This piece joins a toy robot's drive shaft to its soft tread and carries the wheel's load into the housing. Distances are in mm from the wheel ball's centre, positive outward along the axis.

- Housing: an ABS wall from 3.1 to 4.5 with a 5.65 bore. Its outer face, 10 across, takes thrust.
- Retaining ring: a push-on type for a 5 mm shaft, 0.25 thick. Its rim sits at 2.9, and its teeth lean inward by 0.55.
- Motor shaft: 3 mm D, 2.5 over the flat, from −3.3 to 6.7; the flat starts at −1.3. It gives up to 40 mN·m and must take no thrust.
- Tread: SEBS elastomer filling a ball of radius 8.7 beyond 6, and a neck that reaches in from there to 4.8, where it is 9.7 across. It must never come off.

A load test puts 35 N along the axis and 24 N across it. It runs indoors, without oil. Output: 40,000 a year, two per robot.

Polypropylene suits both neighbours: SEBS elastomers are made in grades that bond to it, and it runs dry against ABS. It is injection moulded and gated under the flange.

The journal is 5.4 mm across, 0.25 mm smaller than the bore. Six feet, 1.1 mm wide and reaching out to a 4.3 mm radius, bear on the housing's face with about 9 mm², so 35 N gives some 4 MPa on average. Inward of the wall the diameter steps down to 5 mm for the ring, which leaves 0.2 mm of end play.

A flange 9.4 mm across and 0.9 mm thick carries the tread. Six 1.1 mm holes, set between the feet, let the elastomer lock through it.

The D bore is 3.05 mm, so the shaft slides in and its flat drives. It ends at 7.1 mm, 0.4 mm past the shaft's tip; thrust goes to the feet and not to the motor. A cone at the mouth guides the shaft.

The part in build123d (millimetres):

```python
"""Hub."""

from functools import cache
from math import radians, tan
from build123d import *

DRAFT = 0.6
LEAD = 0.3  # lead-in of bores, seats and spigots
POD_FLOOR = 3.1
THRUST_Z = 4.5
JOURNAL_D = 5.4
HUB_D, HUB_FROM, HUB_TO, HUB_BORE_END = 5, -0.5, 7.9, 7.1
HUB_FLANGE_D, HUB_FLANGE_Z, HUB_FLANGE_T = 9.4, 5.5, 0.9
HUB_HOLES, HUB_HOLE_D, HUB_HOLE_R, HUB_FOOT = 6, 1.1, 3.35, (4.3, 1.1)  # a thrust foot, radius and width, between each two holes
HUB_PLAY = 0.05  # the shaft slides in: its flat drives the wheel, and no thrust reaches the gearbox
RING_T = 0.25
RING_CONE = 0.55
WHEEL_END_PLAY = 0.2
SHAFT_D = 3
SHAFT_FLAT = 2.5
RING_Z = POD_FLOOR - WHEEL_END_PLAY
ON_FLOOR = (Align.CENTER, Align.CENTER, Align.MIN)


def lean_out(height, angle=DRAFT):
    return abs(height) * tan(radians(angle))


def turned(*points):
    """A body of revolution about z, from (r, z) corners."""
    with BuildPart() as body:
        with BuildSketch(Plane.XZ):
            Polygon(*points, align=None)
        revolve(axis=Axis.Z)
    return body.part


def peg(d, tip, root, lead=0, draft=DRAFT):
    """A drafted boss or core pin, d across at its tip."""
    nose = [(d / 2 - lead, tip), (d / 2, tip + (lead if root > tip else -lead))] if lead else [(d / 2, tip)]
    return turned((0, tip), *nose, (d / 2 + lean_out(root - tip, draft), root), (0, root))


@cache
def make_hub():
    """Along z from the ball's centre; it runs in the housing, and its bore is that of an N20's 3 mm D shaft."""
    bore_d, flange_top = SHAFT_D + HUB_PLAY, HUB_FLANGE_Z + HUB_FLANGE_T
    shoulder_z = RING_Z - RING_CONE + RING_T / 2
    with BuildPart() as hub:
        # flange, with the holes that the tread locks through
        with BuildSketch(Plane.XY.offset(HUB_FLANGE_Z)):
            Circle(HUB_FLANGE_D / 2)
            with PolarLocations(HUB_HOLE_R, HUB_HOLES):
                Circle(HUB_HOLE_D / 2, mode=Mode.SUBTRACT)
        extrude(amount=HUB_FLANGE_T)
        # thrust feet
        with BuildSketch(Plane.XY.offset(THRUST_Z)):
            with PolarLocations(HUB_FOOT[0] / 2, HUB_HOLES, 180 / HUB_HOLES):
                RectangleRounded(*HUB_FOOT, LEAD)
        extrude(amount=HUB_FLANGE_Z - THRUST_Z)
        # the ring's seat, the journal, the nose
        add(peg(HUB_D - 2 * lean_out(shoulder_z - HUB_FROM), HUB_FROM, shoulder_z, LEAD))
        add(peg(JOURNAL_D - 2 * lean_out(HUB_FLANGE_Z - shoulder_z), shoulder_z, HUB_FLANGE_Z))
        add(peg(HUB_D, HUB_TO, flange_top, 2 * LEAD))
        with BuildSketch(Plane.XY.offset(HUB_FROM)):
            Circle(bore_d / 2)
            with Locations((0, SHAFT_FLAT - SHAFT_D / 2 + HUB_PLAY / 2)):
                Rectangle(SHAFT_D, SHAFT_D, align=(Align.CENTER, Align.MIN), mode=Mode.SUBTRACT)
        extrude(amount=HUB_BORE_END - HUB_FROM, mode=Mode.SUBTRACT)
        with Locations((0, 0, HUB_FROM)):
            Cone(bore_d / 2 + LEAD / 2, bore_d / 2 - 2.5 * LEAD, 3 * LEAD, align=ON_FLOOR, mode=Mode.SUBTRACT)
    return hub.part


result = make_hub()
```
